This is the room side of a consumer unit: it hides the terminals, lets the devices' noses through and carries the door. Datum: centre, z = 0 at the wall, outwards positive, mm.

It covers a 272 x 350 wall opening and lands on a box flange, 270 x 348. Screws 4.2 x 16, heads 8 x 3.5, enter posts at (±128, ±113, 0). Inside, the box's sides are at x ±118.4, its corners at x ±128.4, y ±131.6. Device rows sit at y = ±68: noses 45 high, shoulders at z = −9, 8 to 12 modules of 18 mm, in half-module steps, the rest closed.

The door is 277 high and its back lies at z = 7.2. Its hinge seats, 4.7 bore with 4.1 mouths, lie on x = 142.5, z = 17.5, at y = ±78.3 to 81.5. Its free edge, 1 thick at x = −147.5, drops to z = 2.5; two 4 mm catches at y = ±55 reach x = −144.4. The shut front is bowed, z = 23 at mid-height and 6.5 at the ends.

Expect a 100 N push in the middle. Glow wire 650 °C; no side cores; 50,000 a year; door on either hand.

The windows set the section. A panel at z = 7 is dished 10 mm round each row, so its back lies at −5, and ribs along the windows reach −8.5, just clear of the shoulders. Each window is 46 high and opens for eight modules; four 9 mm blanks at each end fold off along a score with 0.6 mm left.

I mould it in ABS V0, 2 mm thick, with hollow bands above and below the door. Three ribs between the windows stiffen the panel against the push. Four guides enter the box's corners with 0.6 mm of play. Screw heads sink into 9 mm wells, 1 mm below the panel.

A hollow leaf, 156 long, carries a pivot 4.5 across and 3 long on each end. The core passes through the panel under the pivots and into the catch seats, so the mould still pulls straight. Screws and windows are symmetric about the centre: half a turn gives the other hand.

CAD program (FreeCAD, mm):

```python
"""Cover."""

import FreeCAD as App
import Part
from FreeCAD import Vector
from math import cos, radians, tan

WIDTH, HEIGHT, DEPTH = 295, 366, 100
WALL = 2
BOX_WALL = 1.6
RIB = 1.2
DRAFT, RIB_DRAFT, SHUT_OFF = 1.5, 0.5, 3
CROWN, TIP, KNEE_Y, BOW_R = 23, 6.5, 74, 200
CORNER_R, EDGE_R, BAND_TAPER = 7, 4.5, 1.5
PANEL_Z, BAND_Y, BAND_DRAFT = 7, 139.5, 1
ROW_PITCH = 136
RECESS, RECESS_FLOOR, RECESS_DEPTH = (228, 87), (219, 63), 10
MODULE, WINDOW_H, WINDOW_PLAY = 18, 46, 1  # DIN 43880 modular devices, nose 45 high
OPEN_MODULES, BLANKS = 8, 4  # half-module blanks at each end of a window
SCORE_W, SCORE_DRAFT, SLOT_DRAFT, TAB_W = 1, 12, 5, 2
WEB = 0.6
SCREW_X, SCREW_Y, WELL_D, WELL_Z, WELL_HOLE = 128, 113, 9, 2.5, 5.2
STIFFENERS_Y, GUIDE_L, GUIDE_GAP = (-14, 0, 14), 8, 0.6
STIFFENER_Z = -8.5  # just clear of the devices' shoulders, 44 ahead of the rail
HINGE_X, HINGE_Z = 142.5, 17.5
LEAF_L, LEAF_R, LEAF_DRAFT = 156, 4.3, 1
PIVOT_D = 4.5
PIVOT_L = 3
LEDGE_W = 2
LEDGE_Z = 2.5
LIP_T = 0.5
BEAD_Y = 55
BEAD_L = 4
BEAD_PLAY = 1.5
BEAD_RAMP = 45
BOX_PLAN = [(120, 130), (130, 130), (130, 150), (96, 171.5)]
FLANGE_PLAN = [(135, 150), (97, 174)]  # enters a recess of 272 x 350
RAMP = tan(radians(BEAD_RAMP))
WINDOW_Z = PANEL_Z - RECESS_DEPTH
OPEN_W, BLANK_W = OPEN_MODULES * MODULE + WINDOW_PLAY, MODULE / 2
LIP_X = LEDGE_W - WIDTH / 2
LIP_Z = PANEL_Z - LIP_T
ROWS = [Vector(0, ROW_PITCH / 2, 0), Vector(0, -ROW_PITCH / 2, 0)]
BEADS = [Vector(0, BEAD_Y, 0), Vector(0, -BEAD_Y, 0)]


def corners(x, y):
    return [Vector(sx * x, sy * y, 0) for sy in (1, -1) for sx in (-1, 1)]


def copies(shape, places):
    return [shape.translated(place) for place in places]


def all_round(quarter, inset, z):
    """An outline that is symmetric both ways, from its upper right quarter, moved in by the inset."""
    half = quarter + [(-x, y) for x, y in reversed(quarter)]
    points = [Vector(x, y, z) for x, y in half + [(-x, -y) for x, y in half]]
    moved = []
    for i, p in enumerate(points):
        u = (p - points[i - 1]).normalize()
        v = (points[(i + 1) % len(points)] - p).normalize()
        moved.append(p + (v - u) * (inset / u.cross(v).z))
    return moved


def rounded(points, radii):
    """A closed wire with a radius at each corner, or 0 for a sharp one."""
    ends, arcs = [], []
    for i, (p, r) in enumerate(zip(points, radii)):
        u = (p - points[i - 1]).normalize()
        v = (points[(i + 1) % len(points)] - p).normalize()
        half = u.getAngle(v) / 2
        start, end = p - u * (r * tan(half)), p + v * (r * tan(half))
        ends.append((start, end))
        if r:
            middle = p + (v - u).normalize() * (r / cos(half) - r)
            arcs.append([Part.Arc(start, middle, end).toShape()])
        else:
            arcs.append([])
    edges = []
    for i, arc in enumerate(arcs):
        edges += [Part.LineSegment(ends[i - 1][1], ends[i][0]).toShape()] + arc
    return Part.Wire(edges)


def tapered(start, end, z, height):
    """A block from one rectangle, at the level z, to another above it (or below, if height is negative)."""
    x, y = start[0] / 2, start[1] / 2
    x2, y2 = end[0] / 2, end[1] / 2
    block = Part.makeWedge(-x, 0, -y, -y2, -x2, x, abs(height), y, y2, x2)
    turn = App.Rotation(Vector(1, 0, 0), 90 if height > 0 else -90)
    block.Placement = App.Placement(Vector(0, 0, z), turn)
    return block


def drafted(length, width, z, height, draft=DRAFT):
    """A block that narrows as it rises from the level z (or hangs, if height is negative)."""
    loss = 2 * abs(height) * tan(radians(draft))
    return tapered((length, width), (length - loss, width - loss), z, height)


def post(d, z, height, draft):
    """The same, round."""
    return Part.makeCone(d / 2, d / 2 - height * tan(radians(draft)), height, Vector(0, 0, z))


def span(length, width=2 * WIDTH, draft=RIB_DRAFT, top=CROWN + 1):
    """A drafted block that stands on the wall, this long and wide at the hinge's axis."""
    flare = 2 * HINGE_Z * tan(radians(draft))
    return drafted(width + flare, length + flare, 0, top, draft).translated(Vector(HINGE_X, 0, 0))


def bowed(inset):
    """The whole front with the door shut; with an inset, the room inside it."""
    quarter = [(WIDTH / 2, BAND_Y + CORNER_R), (WIDTH / 2 - BAND_TAPER, HEIGHT / 2)]
    sections = []
    for z in (0, CROWN + 1):
        d = inset + z * tan(radians(DRAFT))
        radii = [BOW_R - d, CORNER_R - d, CORNER_R - d, BOW_R - d]
        sections.append(rounded(all_round(quarter, d, z), 2 * radii))
    front = Part.makeLoft(sections, True, True)

    # The slopes run on past the tips, as far again as from the knees
    end_y, end_z = HEIGHT - KNEE_Y, 2 * TIP - CROWN
    profile = [(-end_y, end_z), (-KNEE_Y, CROWN), (KNEE_Y, CROWN), (end_y, end_z)]
    bow = rounded([Vector(-WIDTH, y, z - inset) for y, z in profile], [0, BOW_R - inset, BOW_R - inset, 0])
    front = front.common(Part.Face(bow).extrude(Vector(2 * WIDTH, 0, 0)))

    rim = [
        e for e in front.Edges
        if e.BoundBox.ZMin > 1 and (abs(e.CenterOfMass.x) > 1 or abs(e.CenterOfMass.y) > BAND_Y)
    ]
    return front.makeFillet(EDGE_R - inset, rim)


def under_panel(inset):
    """All that lies behind the panel's face, up to the rebate's wall."""
    block = drafted(2 * WIDTH, 2 * HEIGHT, PANEL_Z - inset, -PANEL_Z, -SHUT_OFF)
    return block.translated(Vector(LIP_X + inset + WIDTH, 0, 0))


def cover_body(inset):
    """The front, cut down between its two bands to the panel and the rebate beside it."""
    room = drafted(2 * WIDTH, 2 * (BAND_Y + inset), LEDGE_Z - inset, CROWN, -BAND_DRAFT)
    return bowed(inset).cut(room.cut(under_panel(inset)))


def flange_block(inset, draft):
    """A drafted block on the flange's outline."""
    sections = []
    for z in (0, CROWN):
        points = all_round(FLANGE_PLAN, inset + z * tan(radians(draft)), z)
        sections.append(Part.makePolygon(points + points[:1]))
    return Part.makeLoft(sections, True, True)


def recess(behind):
    """The dish round a window, or its back."""
    rim = [size + behind for size in RECESS]
    floor = [size + behind for size in RECESS_FLOOR]
    return tapered(rim, floor, PANEL_Z - behind, -RECESS_DEPTH)


def leaf(inset, length):
    """The hinge leaf: round about the axis, widening down to the panel."""
    r, foot = LEAF_R - inset, PANEL_Z - inset
    flare = r + (HINGE_Z - foot) * tan(radians(LEAF_DRAFT))
    points = [(-r, HINGE_Z), (-flare, foot), (flare, foot), (r, HINGE_Z)]
    points = [Vector(HINGE_X + x, -length, z) for x, z in points]
    flanks = Part.makePolygon(points)
    top = Part.Arc(points[-1], Vector(HINGE_X, -length, HINGE_Z + r), points[0]).toShape()
    bar = Part.Face(Part.Wire(flanks.Edges + [top])).extrude(Vector(0, 2 * length, 0))
    return bar.common(span(length))


def on_axis(d, length):
    """A round bar on the hinge's axis."""
    return Part.makeCylinder(d / 2, length, Vector(HINGE_X, -length / 2, HINGE_Z), Vector(0, 1, 0))


def under_pivots():
    """The room that the mould's core takes below the pivots, through the panel."""
    return span(LEAF_L + 2 * PIVOT_L, PIVOT_D, SHUT_OFF, HINGE_Z).cut(span(LEAF_L))


def bead_seat():
    """A window in the rebate's wall, cored from behind; its roof is the releasing ramp."""
    points = [(-WALL, 0), (LIP_Z * RAMP, 0), (-WALL, LIP_Z + WALL / RAMP), (-WALL, 0)]
    profile = Part.makePolygon([Vector(LIP_X + x, -BEAD_L, z) for x, z in points])
    seat = Part.Face(profile).extrude(Vector(0, 2 * BEAD_L, 0))
    seat = seat.common(drafted(2 * WIDTH, BEAD_L + 2 * BEAD_PLAY, 0, PANEL_Z, SHUT_OFF))
    return seat.common(under_panel(0))


cover = cover_body(0).cut(cover_body(WALL))

# A rib all round lands on the box's flange
rib = flange_block(1, -RIB_DRAFT).cut(flange_block(1 + RIB, RIB_DRAFT))
cover = cover.fuse(rib.common(cover_body(WALL / 2))).removeSplitter()

# Ribs between the windows rest on the flange, and four guides enter the box's corners
back = PANEL_Z - WALL
places = [Vector(0, y, 0) for y in STIFFENERS_Y]
rib = drafted(2 * (FLANGE_PLAN[0][0] - 1 - RIB / 2), RIB, back, -back, RIB_DRAFT)
cover = cover.fuse(copies(rib, places)).removeSplitter()
rib = drafted(2 * (BOX_PLAN[0][0] - BOX_WALL - GUIDE_GAP), RIB, back, STIFFENER_Z - back, RIB_DRAFT)
cover = cover.fuse(copies(rib, places)).removeSplitter()
places = corners(BOX_PLAN[1][0] - BOX_WALL - GUIDE_GAP - GUIDE_L / 2, BOX_PLAN[1][1] + BOX_WALL + GUIDE_GAP + RIB / 2)
guide = drafted(GUIDE_L, RIB, back, -RECESS_DEPTH, RIB_DRAFT)
cover = cover.fuse(copies(guide, places)).removeSplitter()

# Device windows; each blank is slotted at its ends but for a tab, and folds off along its score
cover = cover.fuse(copies(recess(WALL), ROWS)).removeSplitter()
cover = cover.cut(copies(recess(0), ROWS))
window = Part.makeBox(OPEN_W, WINDOW_H, DEPTH, Vector(-OPEN_W / 2, -WINDOW_H / 2, -DEPTH / 2))
cover = cover.cut(copies(window, ROWS))
places = [
    row + Vector(side * (OPEN_W / 2 + (k + 1) * BLANK_W), 0, 0)
    for row in ROWS for side in (-1, 1) for k in range(BLANKS)
]
score = drafted(SCORE_W, WINDOW_H + SCORE_W, WINDOW_Z, WEB - WALL, SCORE_DRAFT)
cover = cover.cut(copies(score, places))
places = [row + place for row in ROWS for place in corners((OPEN_W + BLANKS * BLANK_W) / 2, WINDOW_H / 2)]
slot = drafted(BLANKS * BLANK_W + SCORE_W, SCORE_W, WINDOW_Z, -WALL, SLOT_DRAFT)
cover = cover.cut(copies(slot, places))
tab = Part.makeBox(TAB_W, SCORE_W, WEB, Vector(-TAB_W / 2, -SCORE_W / 2, WINDOW_Z - WALL))
places = [place + Vector((k - (BLANKS - 1) / 2) * BLANK_W, 0, 0) for place in places for k in range(BLANKS)]
cover = cover.fuse(copies(tab, places)).removeSplitter()

# A rib behind each long edge of a window closes the gap to the devices' shoulders
rib_y = (WINDOW_H + SCORE_W + 2 * RIB) / 2
places = [row + Vector(0, y, 0) for row in ROWS for y in (-rib_y, rib_y)]
rib = drafted(RECESS_FLOOR[0], RIB, WINDOW_Z - WALL, STIFFENER_Z - WINDOW_Z + WALL, RIB_DRAFT)
cover = cover.fuse(copies(rib, places)).removeSplitter()

# Screw wells
places = corners(SCREW_X, SCREW_Y)
cover = cover.fuse(copies(post(WELL_D + 2 * RIB, 0, PANEL_Z - WALL / 2, -DRAFT), places)).removeSplitter()
cover = cover.cut(copies(post(WELL_D, WELL_Z, PANEL_Z, -DRAFT), places))
hole = Part.makeCylinder(WELL_HOLE / 2, DEPTH, Vector(0, 0, -DEPTH / 2))
cover = cover.cut(copies(hole, places))

# The hinge leaf is hollow, with a pivot on each end
cover = cover.fuse(leaf(0, LEAF_L)).removeSplitter()
cover = cover.cut(under_pivots())
cover = cover.fuse(on_axis(PIVOT_D, LEAF_L + 2 * PIVOT_L)).removeSplitter()
cover = cover.cut(leaf(WALL, LEAF_L - 2 * WALL))

cover = cover.cut(copies(bead_seat(), BEADS))

result = cover.removeSplitter()
Part.show(result)
```
